A remote camera head consists of a low box with a tall upright at one end. Design the wall that closes the back of both, from the pan axis (zero) and the box's underside.

- The box runs from −81 to 86 and is 86 high. The upright runs from 86 to 129 and is 300 high.
- The floor's rim supports the wall at height 2, with M3 screws from below at −68, 18 and 110. There is 6 mm of room on the rim.
- M4 threads in the neighbours face the wall at (−37, 14), (−37, 82), (90, 14), (90, 190) and (90, 285).
- Two M12 cable glands go in at (109, 200) and (116, 174).

The upright carries 25 kg, centred over the pan axis; this wall and its opposite keep it from bending. Twelve a year.

The wall is also a gusset, so box side and upright side are one L-shaped plate without a joint at the corner. It is milled from 6 mm 6061-T6, the full width of the rim, and is 210 long and 298 high.

The camera's 245 N acts about 110 mm from the middle of the tall leg, which is 27 N·m, or 13.5 N·m for each wall. The weakest section is at the lower gland, where 31 mm of the leg's 43 mm width is left: 13,500 N·mm/1,280 mm³ = 11 MPa, even if the upright's own plate helps with nothing.

Five 4.5 mm holes take the M4 screws into the neighbours. Three M3 threads, 9 deep, enter the lower edge at mid-thickness. The glands screw straight into M12 threads in the plate, so they need no nuts inside. The upright's top outer corner has a 6 mm radius. The inner corner at (86, 86), where the leg meets the box, has a 4 mm radius, because no milling cutter can leave it sharp. The radius also spares the gusset a notch. The edges are drawn sharp, and must be broken by 0.3 mm on both faces.

The model, in CadQuery:

```python
"""Rear cheek."""

import cadquery as cq

CORNER_W = 12
HEAD_Y0 = -81
HEAD_Y1 = 129
HEAD_H = 86
UPRIGHT_Y = 86
UPRIGHT_H = 300
CHEEK_T, HEAD_T, HEAD_LIP, COVER_T = 6, 8, 2, 3
CORNER_Y, CHEEK_SCREW_UP = -37, HEAD_T + CORNER_W / 2
UPRIGHT_SCREW_ZS = (CHEEK_SCREW_UP, 190, 285)
CHEEK_SCREWS = [(CORNER_Y, CHEEK_SCREW_UP), (CORNER_Y, HEAD_H - HEAD_T / 2), *((UPRIGHT_Y + HEAD_T / 2, z) for z in UPRIGHT_SCREW_ZS)]
CHEEK_FOOT_YS = (-68, 18, 110)
CAMERA_GLAND, VIDEO_GLAND = (109, 200), (116, 174)  # in the rear cheek
CLEARANCE = {3: 3.4, 4: 4.5, 5: 5.5, 6: 6.6, 8: 8.4, 12: 13.5}


def cheek(gland):
    """The L that forms the front or the back of box and upright; x from the pan axis toward the upright, y up from the box's underside."""
    outer = cq.Workplane("XY", origin=(0, 0, CHEEK_T))
    underside = cq.Workplane("XZ", origin=(0, HEAD_LIP, CHEEK_T / 2))
    p = (
        cq.Workplane("XY")
        .polyline([(HEAD_Y0, HEAD_LIP), (HEAD_Y1, HEAD_LIP), (HEAD_Y1, UPRIGHT_H), (UPRIGHT_Y, UPRIGHT_H), (UPRIGHT_Y, HEAD_H), (HEAD_Y0, HEAD_H)])
        .close()
        .extrude(CHEEK_T)
        .edges(cq.selectors.NearestToPointSelector((HEAD_Y1, UPRIGHT_H, CHEEK_T / 2)))
        .fillet(2 * COVER_T)
        .edges(cq.selectors.NearestToPointSelector((UPRIGHT_Y, HEAD_H, CHEEK_T / 2)))
        .fillet(4)
        .copyWorkplane(outer)
        .pushPoints(CHEEK_SCREWS)
        .hole(CLEARANCE[4])
        .copyWorkplane(underside)
        .pushPoints([(y, 0) for y in CHEEK_FOOT_YS])
        .hole(3, 9)
    )
    if gland:
        p = p.copyWorkplane(outer).pushPoints([CAMERA_GLAND, VIDEO_GLAND]).hole(12)
    return p


result = cheek(gland=True)
```
